Two rows of C cells in a toy's battery bay are joined in series at one end. This part makes the connection. Datum: midway between the cell axes, at the back of the slot; sizes in mm.

- Cell axes at x = ±13.3.
- One row presents its plus nub, 7 across and 1.6 high. The other is met by a coil spring, 6.6 inside, soldered to this part.
- The slot in the ABS bay is 41.0 wide at its open lower end, narrowing by 0.4 toward the top. It runs from 11.8 below the axes to 7.4 above.
- Guides at the slot's sides stand 2.9 in front of its back, and the cell's shoulder must not touch them.
- Current up to 1.1 A.
- The part must stay put while the bay is open for new cells.
- Indoor air, 100,000 a year.

A flat plate would fail here. With 0.5 mm of thickness and a 1.6 mm nub, the cell's shoulder would meet the guides before the nub touched metal. I press a dimple 1.2 mm high on each cell axis. The total becomes 3.3 mm, which clears the guides by 0.4 mm. The second dimple, 6.4 mm at its foot, centres the spring for soldering.

The part is stamped from 0.5 mm DC01 strip and nickel-plated, so that it resists rust and takes solder. Steel conducts well enough: between the rows it adds less than 1 milliohm.

The body is 39.8 mm wide and slides in freely. A barb on each edge brings the width to 41.3 mm and cuts about 0.2 mm into each side of the slot. That holds the plate without a screw or glue. Corners are rounded to 0.25 mm.

The part in CadQuery (millimetres):

```python
"""Battery bridge."""

import cadquery as cq

CELL_Z, ROW_PITCH = 19.1, 26.6
CONTACT_T = 0.5
CONTACT_W = 14
CONTACT_LOW, CONTACT_HIGH = 7.3, 26.5
DIMPLE_D, DIMPLE_H, BARB, BARB_OUT, CONTACT_ROUND = 4.0, 1.2, 0.4, 0.35, 0.25  # the barbs cut into the sides of their slots


def contact_outline(width):
    """A contact plate about the cells' axes, with a barb at each edge."""
    low, high, x = CONTACT_LOW - CELL_Z, CONTACT_HIGH - CELL_Z, width / 2
    side = [(x - BARB, low), (x - BARB, low + 3), (x + BARB_OUT, low + 3), (x + BARB_OUT, low + 4), (x - BARB, low + 7), (x - BARB, high)]
    return side + [(-px, py) for px, py in side[::-1]]


width = CONTACT_W + ROW_PITCH
dimples = [-ROW_PITCH / 2, ROW_PITCH / 2]

plate = (
    cq.Workplane("XY")
    .polyline(contact_outline(width))
    .close()
    .extrude(CONTACT_T)
    .edges("|Z")
    .fillet(CONTACT_ROUND)
)

cone = cq.Solid.makeCone(DIMPLE_D / 2 + DIMPLE_H, DIMPLE_D / 2, DIMPLE_H)
for x in dimples:
    plate = plate.union(cq.Workplane(obj=cone).translate((x, 0, CONTACT_T)))
    plate = plate.cut(cq.Workplane(obj=cone).translate((x, 0, 0)))

result = plate
```
